A charging cable must not pull out of its connector or its station: 200 N at either end.
- Jacket: polyurethane, 17 mm, some batches 16.
- In the connector, two of these parts face each other round the jacket. M3 x 16 screws and 5.5 mm nuts, 23.6 mm apart, draw them together. Nobody can get a spanner on the nuts.
- There the pair sits in a bay 12.5 long and 30 wide, with 17 mm of room out from the cable's axis.
- In the station one part presses the jacket on a fixed saddle, whose top lies 1 mm below the cable's axis. It uses 2.9 x 16 tapping screws, again 23.6 apart.
- Live parts are near, so it must insulate and not feed a flame.
- It stays tight for years at up to about 70 C.
- 12,000 a year.

Long-lasting grip in the warm needs a stiff plastic that creeps little: PA6 with 30% glass, flame retardant, injection moulded. One shape serves both ends.

The arch has a bore of 14.6. On a 17 mm jacket it bites 1.2 deep, on a 16 mm one 0.7. Each part stands 1 mm off the cable's axis, so 2 mm of screw travel remain if the jacket settles. Two grooves leave three teeth about 1.5 wide, which key into the jacket instead of relying on friction alone.

It is 12 long and 29.6 wide, to fill the bay with little play; its ends carry the pull to the bay's walls.

The ears are 5.3 thick under the screws. The arch's flanks are flat and about 17.9 apart where the nuts sit, right beside them, so these can't turn.

The mould parts at the flat face and along the arch, so teeth and bore need no slide.

CAD program (build123d, mm):

```python
"""Cable clamp."""

from math import radians, tan
from build123d import *

PIN_DRAFT = 0.6
SCREW_HOLE = 3.2
HEAD_HOLE = 6
CABLE_D = 17
CLAMP_Y = 11.8
CLAMP_W = 12
CLAMP_EAR = 6.3
CLAMP_GAP = 2
CLAMP_BITE = 1.2
CLAMP_SCREWS = [(0, CLAMP_Y), (0, -CLAMP_Y)]


def posts(places, d, z, h):
    """Drafted bosses or cored holes: d across at level z, narrowing over the signed height h."""
    return [Solid.make_cone(d / 2, d / 2 - abs(h) * tan(radians(PIN_DRAFT)), abs(h), Plane((x, y, z), z_dir=(0, 0, h))) for x, y in places]


half, crown = CLAMP_Y + HEAD_HOLE / 2, CABLE_D / 2 + 3.5
with BuildPart() as clamp:
    with BuildSketch(Plane.XY.offset(CLAMP_GAP / 2)):
        RectangleRounded(CLAMP_W, 2 * half, 1)
    extrude(amount=CABLE_D, taper=PIN_DRAFT)
    with BuildSketch(Plane.YZ):  # the arch's flat flanks keep the nuts from turning
        Circle(crown)
        Trapezoid(2 * CLAMP_Y - 5.5, crown + 1, 89, align=(Align.CENTER, Align.MIN), mode=Mode.INTERSECT)
        Rectangle(2 * half + 1, 2 * CLAMP_EAR)
        Circle(CABLE_D / 2 - CLAMP_BITE, mode=Mode.SUBTRACT)
    extrude(amount=CLAMP_W, both=True, mode=Mode.INTERSECT)
    with BuildSketch(), GridLocations((CLAMP_W - 1.5) / 2, 0, 2, 1):  # two grooves leave three teeth
        with Locations((0, CABLE_D / 2)):
            Trapezoid(4, CLAMP_BITE + 0.3, 70, align=(Align.CENTER, Align.MAX))
    revolve(axis=Axis.X, mode=Mode.SUBTRACT)
    add(posts(CLAMP_SCREWS, SCREW_HOLE + 0.2, CLAMP_EAR, -CLAMP_EAR), mode=Mode.SUBTRACT)

result = clamp.part
```
